The condenser of a small R134a water chiller gives its heat to room air through this part.
- It must pass 860 W from refrigerant condensing at 52 °C to 160 m³/h of air, which rises through it and warms from 30 to 47 °C.
- The refrigerant flows in 20 straight horizontal copper tubes of 8 mm outside diameter. They form a grid of 10 x 2 at 25 mm pitch, with the two rows one above the other. The tubes can be expanded from inside; 8 mm is their size after that.
- Two steel end plates, 186 mm apart inside, hold the tubes.
- Measured from the centre of the grid, there is room for 129 mm to the front, 132 mm to the rear, 29 mm up and 25.5 mm down.
- A washable mesh below keeps out coarse dust.
- 4,000 chillers a year, with one condenser each.

Air takes up heat poorly, so the tubes need a large added surface. I use 92 flat fins of 250 x 50 mm, stacked along the tubes. They stand upright, so the rising air passes between them.

Less the tube holes, both sides give 92 x 2 x 0.0115 = 2.1 m². The mean temperature difference is about 11.5 K, so the fins must pass 860 / (2.1 x 11.5) = 36 W/m²K, to be tested. At twice the pitch the figure would double.

The fins are pressed from 0.15 mm aluminium strip, which conducts well and is soft enough to draw. Each hole has a drawn collar. The collars set the 2 mm pitch without spacers and give the expanded tube a surface to grip, where a bare edge would touch it over only 0.15 mm.

With its collars, each fin takes up 2 mm of the 186 mm between the end plates. 93 fins would fill it and have no play, so there are 92. They make 184 mm, including the 1.85 mm by which the last fin's collars stand out, and leave 1 mm at each end.

The part in CadQuery (millimetres):

```python
"""Fin pack, laid on its side: x points to the rear, y up, and z along the tubes.

The origin is at the centre of the tube grid, on the outer face of the first fin.
"""

import cadquery as cq

TUBE_D = 8
TUBE_PITCH = 25
TUBES = 10
FIN_T = 0.15
FIN_PITCH = 2
FINS = 92
FIN_L, FIN_SPAN = TUBES * TUBE_PITCH, FINS * FIN_PITCH  # the span includes the last fin's collars

fins = (
    cq.Workplane("XY")
    .pushPoints([(0, 0, k * FIN_PITCH) for k in range(FINS)])
    .box(FIN_L, 2 * TUBE_PITCH, FIN_T, centered=(True, True, False))
)

# collars, into which the tubes are expanded
grid = cq.Workplane("XY").rarray(TUBE_PITCH, TUBE_PITCH, TUBES, 2)
collars = grid.circle(TUBE_D / 2 + FIN_T).extrude(FIN_SPAN)
bores = (
    cq.Workplane("XY")
    .rarray(TUBE_PITCH, TUBE_PITCH, TUBES, 2)
    .circle(TUBE_D / 2)
    .extrude(FIN_SPAN)
)

pack = fins.union(collars).cut(bores)  # the stacked fins are one piece

result = pack
```
